- Front rim of a weatherproof steel cabinet. Two sheet covers screw onto it over a foam gasket.
- It joins side walls 500 mm apart, a floor, and a roof 717 mm above it.
- Cover screws are M5. Measured from the centre line and the floor, in mm: x ±236 at heights of 30, 200, 360, 519, 549 and 697; x ±108 at 706; x 0 at 11.
- Batteries 130 mm wide and 165 mm high, pumps and a power unit go in and out through it.
- The gasket is 3 mm thick and squeezed to 2 mm, so the rim must stay flat.
- Site rain; 20 cabinets a year.

The rim wants to be narrow for access and wide enough for gasket and threads. At the sides it is 24 mm wide, which leaves 10 mm from each screw's centre to the opening and 14 mm to the wall. At top and bottom it is 20 mm. The opening is 452 × 677 mm with 6 mm corner radii, and the batteries pass once lifted over the lower rim.

It is cut in one piece from 5 mm S355. Four strips would save plate, but would add corner welds right under the gasket, which has only 1 mm of squeeze to make up for unevenness.

Five millimetres also gives the M5 screws a thread as long as their diameter. The laser cuts both outlines, and the 15 holes are drilled and tapped in a jig so that they match the covers. The frame is welded in and coated with the cabinet.

CAD program (FreeCAD, mm):

```python
"""Cover frame, seen from the front: x from the centre line, y upward with the cabinet's floor at y = 148, z out toward the covers."""

import FreeCAD as App
import Part
from FreeCAD import Vector

SIDES = (-1, 1)
HEAD_X = 260
HEAD_BOTTOM = 138
HEAD_TOP = 865
SIDE_T = 10
FLOOR_T = 10
INSIDE_X = HEAD_X - SIDE_T
FLOOR_Z = HEAD_BOTTOM + FLOOR_T
RIM_W, RIM_H, COVER_FRAME_T = 24, 20, 5  # behind the covers
COVER_SCREWS = [(s * 236, z) for s in SIDES for z in (178, 348, 508, 667)] + [(0, 159)]
PANEL_SCREWS = [(s * 236, z) for s in SIDES for z in (697, 845)] + [(s * 108, 854) for s in SIDES]


def spanning(xs, ys, radius=0):
    plate = Part.makeBox(xs[1] - xs[0], ys[1] - ys[0], COVER_FRAME_T, Vector(xs[0], ys[0], 0))
    if radius:
        corners = [e for e in plate.Edges if e.BoundBox.ZLength > COVER_FRAME_T / 2]
        plate = plate.makeFillet(radius, corners)
    return plate


def cover_opening():
    return spanning((RIM_W - INSIDE_X, INSIDE_X - RIM_W), (FLOOR_Z + RIM_H, HEAD_TOP - RIM_H), 6)


frame = spanning((-INSIDE_X, INSIDE_X), (FLOOR_Z, HEAD_TOP)).cut(cover_opening())
holes = [Part.makeCylinder(5 / 2, COVER_FRAME_T, Vector(x, y, 0)) for x, y in COVER_SCREWS + PANEL_SCREWS]

result = frame.cut(holes)
Part.show(result)
```
